Above the road wheels of a small snow vehicle, the upper run of each track rests on rollers, which carry less than 1 N each but turn at about 470 rpm in melt water. The roller runs on a fixed M3 screw, 8.25 mm below the track's inner face, on two 3 x 7 x 3 mm sealed bearings with a 1.5 mm spacer between them; the first bearing begins 9.5 mm inboard of the track's middle, and outside the second come a 1.5 mm spacer and a cap head 5.5 mm across and 3 mm high. Lugs on the track, 5 mm wide at the foot, 0.8 mm at the crest and 2.3 mm high, must be guided. Forty a year.

Width steadies the track here, since the load is tiny. The tread is 19 mm wide, centred on the track, and 16.5 mm across to meet it. A V groove 6 mm wide and 2.5 mm deep leaves the lug 0.5 mm a side at its foot and 0.2 mm at its crest.

Both bearings sit in the inner part, in seats milled to 7.05 mm and deep enough that the spacers clamp inner rings only. The outer part is hollow, 10 mm across, so the screw's head lies inside and a key can reach it.

Groove and hollow come close together: 0.75 mm of wall is left at the groove's root. That is enough for the weight of the run, but it is where a hard blow would break the roller. It is printed in PETG, axis upright, in 0.15 mm layers.

The part in FreeCAD (millimetres):

```python
"""Return roller. Z is its axis and points outward; z = 0 is its inner end, where the first bearing begins, 9.5 mm inboard of the track's middle."""

import FreeCAD as App
import Part
from FreeCAD import Vector

WASHER_T = 0.5
PLAY = 0.2
GLUE = 0.1
BOND = 0.05
SMALL_BEARING = (3, 7, 3)
TRACK_Y = 83.5
ROLLER_D = 16.5
ROLLER_W = 19
ROLLER_GROOVE = 6
ROLLER_BORE = 10
GROOVE_ROOT, RIM_CHAMFER = 1.4, 1
ROLLER_SPACER = (4.5, 3.1, 1.5)
ROLLER_STACK = 2 * SMALL_BEARING[2] + ROLLER_SPACER[2]
SHOULDER = 0.6  # of a seat, on the outer ring only
ARM_Y = 72
ROLLER_Y = ARM_Y + WASHER_T + ROLLER_SPACER[2]


def turned(profile):
    """Revolves a list of (radius, z) about Z."""
    points = [Vector(x, 0, z) for x, z in profile]
    face = Part.Face(Part.makePolygon(points + points[:1]))
    return face.revolve(Vector(0, 0, 0), Vector(0, 0, 1), 360)


def bore(shape, place, d, depth, mouth):
    """Cuts a flat-bottomed hole with a lead-in, down from a place."""
    tool = turned([(0, 0), (0, -depth), (d / 2, -depth), (d / 2, -mouth), (d / 2 + mouth, 0)])
    return shape.cut(tool.transformed(place.toMatrix()))


d = ROLLER_D
width = ROLLER_W
groove = ROLLER_GROOVE
hub_y = ROLLER_Y
bearing = SMALL_BEARING
stack = ROLLER_STACK
hollow = [(ROLLER_BORE / 2 + 0.6, 0), (ROLLER_BORE / 2, 0.6)]

r, middle, c, shoulder = d / 2, TRACK_Y - hub_y, RIM_CHAMFER, bearing[1] / 2 - SHOULDER
back, face, depth = middle - width / 2, middle + width / 2, (groove - GROOVE_ROOT) / 2 + PLAY
rim = [(r - c, back), (r, back + c), (r, middle - groove / 2), (r - depth, middle - GROOVE_ROOT / 2),
       (r - depth, middle + GROOVE_ROOT / 2), (r, middle + groove / 2), (r, face - c), (r - c, face)]
dish = [(x, face - z) for x, z in hollow] + [(hollow[-1][0], stack), (shoulder, stack)]
wheel = turned([(shoulder, 0), *rim, *dish])
for mouth in (App.Placement(Vector(0, 0, stack), App.Rotation()),
              App.Placement(Vector(0, 0, 0), App.Rotation(Vector(1, 0, 0), 180))):
    wheel = bore(wheel, mouth, bearing[1] + BOND, bearing[2] + GLUE, 0.3)

result = wheel.removeSplitter()
Part.show(result)
```
